An installer laces eight wires, 0.8 to 1.45 mm over the insulation, into this loose part by hand, and two swinging covers then drive it 3 mm forward onto forked contacts. The datum is the plane of the tips of two partition rows on which it stops, at the jack's centre: the rows stand 5 mm either side, run from 8.1 mm below centre to 6.3 mm above, thicken from 1.4 to 1.7 mm toward plinths 4.8 mm forward, and hold the forks at heights 3.9, 0.6, -2.7 and -6 mm, with the wires to lie 2.9 mm forward. Guide walls lie 7.6 mm above and below centre, side covers 7.45 mm out and a rear wall 8.6 mm back; each cover's cams push a rear outer corner with 100 N, 4.6 to 7.4 mm from mid-height, and 6 to 8.5 mm cable arrives from behind. 500,000 a year, V-0.

Lacing by hand needs wires that stay put until the part is pressed home. Each is pushed through a funnel and between lips 0.7 mm apart, narrower than the thinnest wire, into a 1.4 mm round seat. The thickest wire is squeezed slightly.

The seats lie in walls on both sides of each partition row, so a wire bridges the gap where its fork enters. PC V0 is moulded with a slide from each side to form these notches.

The plate is 1.6 mm thick and stops on the partitions. Its rear outer corners have a 1.5 mm radius for the cams to slide on. It is 13.9 mm wide, which leaves 0.5 mm a side for cut wire ends.

Webs join the walls above the partitions only. Upside down, they hit the rows, so the part cannot be seated the wrong way. An 8.8 mm bore passes the cable, and two lips behind it support the jacket between the cams.

CAD program (FreeCAD, mm):

```python
"""Cable manager. x runs forward, y across and z up from the jack's centre; the datum, the plane of the partitions' tips, is at x = -25.9 (TOWER_X)."""

import math

import FreeCAD as App
import Part
from FreeCAD import Vector

DRAFT = 0.5
WALL = 1.1
PLAY = 0.1
LAP = 0.2
LEAD = 0.5
IDC_Y, IDC_Z = 5, [3.9 - 3.3 * n for n in range(4)]
INNER_Y = 6.95
PLINTH_X = -21.1
TOWER_X = -25.9
TOWER_T = 1.5
TOWER_TOP = 6.3
GUIDE_Z = (7.6, 8.7)
CABLE_D, PLATE_T, SHOULDER_R, LIP_X, LIP_Z = 8.8, 1.6, 1.5, -31, 3.4  # for cable of 6 to 8.5
SEAT_X, SEAT_D, NECK_W, NOTCH_MOUTH = -23, 1.4, 0.7, 1.5  # for wire of 0.8 to 1.45 over its insulation


def both(half):
    return -half, half


def block(x, y, z, taper):
    """A block between its edges y and z at x[0], which narrows by the taper toward x[1]."""
    inset = abs(x[1] - x[0]) * math.tan(math.radians(taper))
    ends = []
    for px, d in ((x[0], 0), (x[1], inset)):
        y0, y1, z0, z1 = y[0] + d, y[1] - d, z[0] + d, z[1] - d
        corners = [Vector(px, y0, z0), Vector(px, y1, z0), Vector(px, y1, z1), Vector(px, y0, z1)]
        ends.append(Part.makePolygon([*corners, corners[0]]))
    return Part.makeLoft(ends, True, True)


def cone(r, taper):
    """A round from the tower to the end of the lips, which narrows by the taper."""
    length = TOWER_X - LIP_X
    end = r - length * math.tan(math.radians(taper))
    return Part.makeCone(r, end, length, Vector(TOWER_X, 0, 0), Vector(-1, 0, 0))


def lacing_notch():
    """Each wire is pressed through a funnel and between two lips into its round seat."""
    tip, neck = PLINTH_X - LAP, SEAT_X + (SEAT_D**2 - NECK_W**2) ** 0.5 / 2
    half = [(neck, NECK_W / 2), (neck + PLAY, NECK_W / 2), (tip, NOTCH_MOUTH / 2)]
    points = [Vector(x, -INNER_Y, w) for x, w in [*half, *[(x, -w) for x, w in reversed(half)]]]
    funnel = Part.makePolygon(points)
    seat = Part.Arc(points[-1], Vector(SEAT_X - SEAT_D / 2, -INNER_Y, 0), points[0]).toShape()
    return Part.Face(Part.Wire([*funnel.Edges, seat])).extrude(Vector(0, 2 * INNER_Y, 0))


back, tip, high = TOWER_X - PLATE_T, PLINTH_X - LAP, GUIDE_Z[0] - PLAY
inner, outer, key = IDC_Y - TOWER_T / 2 - PLAY, IDC_Y + TOWER_T / 2 + PLAY, TOWER_TOP + PLAY

# plate, which stops on the partitions
manager = Part.makeBox(PLATE_T, 2 * INNER_Y, 2 * high, Vector(back, -INNER_Y, -high))
shoulders = [e for e in manager.Edges if e.BoundBox.XMax < back + 0.01 and e.BoundBox.ZLength > high]
manager = manager.makeFillet(SHOULDER_R, shoulders)  # shoulders that the cams slide on

# two lips that support the jacket
lips = cone(CABLE_D / 2 + WALL + PLAY, DRAFT).common(
    block((TOWER_X, LIP_X), both(INNER_Y), both(LIP_Z), DRAFT)
)
manager = manager.fuse(lips).removeSplitter().cut(cone(CABLE_D / 2, -DRAFT))

# a wall on each side of each row of partitions; the webs that join them are the key
walls = block((TOWER_X, tip), (inner - WALL, INNER_Y), both(high), DRAFT).cut(
    block((TOWER_X, tip), (inner, outer), (-high - WALL, key), -DRAFT)
)
# lead-in for the partitions
walls = walls.cut(block((tip, tip - 2 * LEAD), (inner - LEAD, outer + LEAD), (-high - WALL, key + LEAD), 30))
manager = manager.fuse(walls).fuse(walls.mirror(Vector(0, 0, 0), Vector(0, 1, 0)))

notch = lacing_notch()
for z in IDC_Z:
    manager = manager.cut(notch.translated(Vector(0, 0, z)))

result = manager.removeSplitter()
Part.show(result)
```
